- Upper half of a tilting camera's housing, which a pilot turns by hand from level to straight down.
- Datum: middle of the pivot axis, which runs along x; y is the view, z up. The lower half meets it at z 0; two ribs rise 1.2 from it, outer faces at x ±7.6.
- Seats on both sides: 3.2 bore to x ±13.1 for pins. O-rings 3 × 1 lie between x 9.6 and 10.8 in a 4.6 bore. The bay's walls stand at x ±9.6.
- Camera module: 8 × 8, from y 2.6 to 5.2, then a 6.6 barrel to 8.7.
- A front ring with a 15.5 bore slips on from y 8.5 to 9.9.
- A deck at z 0 starts 9.3 behind the axis, beyond x ±5.5; level is set against it.
- A roof edge passes 14.7 from the axis.
- Load: 23 N at the level stop. 200,000 a year.

Splitting the housing on the pivot axis lets each half carry half of both 3 mm pins, with no slide in the tool. A 5.6 mm collar beside each pin is larger than the O-ring's seat, so it keeps the ring in and centres the camera to within 0.2 mm a side.

Level is set by two lugs that reach 2 mm behind the housing and land on the deck. Each takes 11.5 N about 1.25 mm from its root. With a section 2 wide and 1.8 high the stress is 6 × 11.5 × 1.25/(2 × 1.8²) = 13 MPa, well inside ABS.

The roof rises to 11.2 mm at the back, whose corner swings at 14.1 mm and passes the edge above. Walls are 1.1 mm. Inner ribs cradle the module, and a half-round spigot of 7.63 mm radius enters the front ring, which clasps both halves. ABS is stiff and can be glued along the split.

The model, in FreeCAD:

```python
"""Camera top."""

import math
import FreeCAD as App
import Part
from FreeCAD import Vector

LENGTH = 113
HEIGHT = 47
DRAFT = 1
SHUT_OFF = 3.5
PIVOT_D = 3
PIVOT_END = 12.3
CAMERA_R, CAMERA_WALL, CAMERA_FRONT, CAMERA_TOP, CAMERA_BEVEL = 8.8, 1.1, 8.4, (11.2, 9.3), (3.4, 2.3)
CAMERA_NOSE = 25  # lean of the cone that leads from the housing to the bezel
STOP_X, STOP_L, STOP_T = (6, 8), 2, 1.8  # lugs that stop the camera at level
SPIGOT_R = 7.63
SPIGOT_END = 9.9
SENSOR_W = 8
SENSOR_Y = (2.6, 5.2)
COLLAR_D, COLLAR_X = 5.6, 9.45  # the collars centre the camera and keep the rings in their seats
PLAY = 0.1


def tan(angle):
    return math.tan(math.radians(angle))


def flip_x(p):
    return (-p[0], *p[1:])


def polygon(points):
    """A closed wire through the points."""
    points = [Vector(*p) for p in points]
    return Part.makePolygon(points + points[:1])


def slab(points):
    """A profile of (y, z) points, extruded to both sides past the housing."""
    half = CAMERA_R + 1
    return Part.Face(polygon([(-half, y, z) for y, z in points])).extrude(Vector(2 * half, 0, 0))


def block(xs, ys, zs, draft=0.0):
    """A block that narrows by the draft from the first height to the second."""
    lean = abs(zs[1] - zs[0]) * tan(draft)
    rims = [polygon([(xs[0] + d, ys[0] + d, z), (xs[1] - d, ys[0] + d, z), (xs[1] - d, ys[1] - d, z), (xs[0] + d, ys[1] - d, z)]) for z, d in zip(zs, (0, lean))]
    return Part.makeLoft(rims, True, True)


def across(half):
    return -half, half


def paired(solid):
    return [solid, solid.mirror(Vector(0, 0, 0), Vector(1, 0, 0))]


def past_spigot(gap=0.0):
    """All that lies ahead of the spigot's end, which leans back from the split."""
    return slab([(SPIGOT_END + gap, 0), (LENGTH, 0), (LENGTH, HEIGHT), (SPIGOT_END + gap - HEIGHT * tan(SHUT_OFF), HEIGHT)])


def camera_body(inset, corner=0.0):
    """Half of the camera's housing, above the pivot; origin on the pivot."""
    r, front = CAMERA_R - inset, CAMERA_FRONT - inset
    rear_top, front_top = CAMERA_TOP[0] - inset, CAMERA_TOP[1] - inset
    lean = tan(DRAFT)
    body = slab([(-r, 0), (front, 0), (front - lean * front_top, front_top), (-r + lean * rear_top, rear_top)])

    # Both long edges are bevelled, which leaves a broad facet between them
    (wide, high), fall = CAMERA_BEVEL, (rear_top - front_top) / (r + front)
    flat = CAMERA_R - wide - inset * tan(math.degrees(math.atan2(high, wide)) / 2)
    sections = []
    for y, top in ((-r - 1, rear_top + fall), (front + 1, front_top - fall)):
        shoulder = top - (r - flat) * high / wide
        half = [(r + lean, y, -1), (r - lean * shoulder, y, shoulder), (flat - wide / 2, y, top + high / 2)]
        sections.append(polygon(half + [flip_x(p) for p in half[::-1]]))
    body = body.common(Part.makeLoft(sections, True, True)).removeSplitter()
    if corner:
        body = body.makeFillet(corner, [e for e in body.Edges if e.CenterOfMass.z > 0.1])

    neck = CAMERA_R - 0.3 - inset * tan(CAMERA_NOSE / 2)
    nose = polygon([(0, -HEIGHT, 0), (neck + 9, -HEIGHT, 0), (neck + 9, front - 9 * tan(CAMERA_NOSE), 0), (neck - 3, front + 3 * tan(CAMERA_NOSE), 0), (0, front + 3 * tan(CAMERA_NOSE), 0)])
    body = body.common(Part.Face(nose).revolve(Vector(0, 0, 0), Vector(0, 1, 0), 360))

    spigot_r, start = SPIGOT_R - inset, front - 1
    left, right = Vector(-spigot_r, start, 0), Vector(spigot_r, start, 0)
    rim = Part.Wire([Part.Arc(left, Vector(0, start, spigot_r), right).toShape(), Part.LineSegment(right, left).toShape()])
    spigot = Part.Face(rim).extrude(Vector(0, SPIGOT_END + 1 + inset - start, 0))
    return body.fuse(spigot).removeSplitter().cut(past_spigot(inset))


def camera_half():
    r, root = PIVOT_D / 2, CAMERA_R - 0.5
    profile = polygon([(root, 0, 0), (PIVOT_END, 0, 0), (PIVOT_END, r - 0.3, 0), (PIVOT_END - 0.4, r, 0), (COLLAR_X, r, 0), (COLLAR_X, COLLAR_D / 2, 0), (root, COLLAR_D / 2, 0)])
    pin = Part.Face(profile).revolve(Vector(0, 0, 0), Vector(1, 0, 0), 180)

    room = camera_body(CAMERA_WALL, CAMERA_WALL / 2)
    # Ribs that cradle the camera module
    room = room.cut(paired(block((SENSOR_W / 2 - 1.1, SENSOR_W / 2), (SENSOR_Y[0] - 1.3, SENSOR_Y[1] + 1.2), (2.6, 12), -0.6)))

    half = camera_body(0).fuse(paired(pin)).removeSplitter()
    half = half.cut(room)
    return half.cut(block(across(SENSOR_W / 2 + 0.3), (SENSOR_Y[0] - PLAY, SENSOR_Y[1] + PLAY), (-SENSOR_W / 2, SENSOR_W / 2 + 2 * PLAY)))


def make_camera_top():
    lugs = paired(block(STOP_X, (-CAMERA_R - STOP_L, -CAMERA_R + 0.5), (0, STOP_T)))
    return camera_half().fuse(lugs).removeSplitter()


result = make_camera_top()
Part.show(result)
```
